Customers reorder and return cylinders by type, so each one needs a lasting mark on its anodised aluminium barrel. The smooth side offers a flat area 31.5 mm wide and 142 mm long between the end caps. The mark has to hold a 10 mm square scan code beside three lines of text 2.5 mm high. It meets oil, grease, wiping and 0 to 80 °C, and must not catch on packing or hands. 20,000 a year, with text that changes by batch.

Text that changes by batch favours a printed label over a mark in the barrel's tooling. Self-adhesive polyester film (PET) resists oil and wiping at 80 °C, where paper would not last. It is cut on a steel-rule die, which is cheap for a plain outline.

The label is 32 mm long and 17 mm wide. A 10 mm code leaves about 20 mm beside it for text, and three lines with their spacing need some 12 mm of the width. At 17 mm it also fits within the 31.5 mm flat, so no edge bends round a corner of the barrel and lifts.

The film is 0.1 mm thick, so there is little edge to catch. The corners have a 1.5 mm radius, because sharp ones peel first.

The model, in OpenSCAD:

```openscad
// Label.

$fn = 96;

label_l = 32;
label_w = 17;
label_r = 1.5;
label_t = 0.1;

module label() {
    linear_extrude(label_t)
        offset(r = label_r)
            square([label_l - 2 * label_r, label_w - 2 * label_r], center = true);
}

label();
```
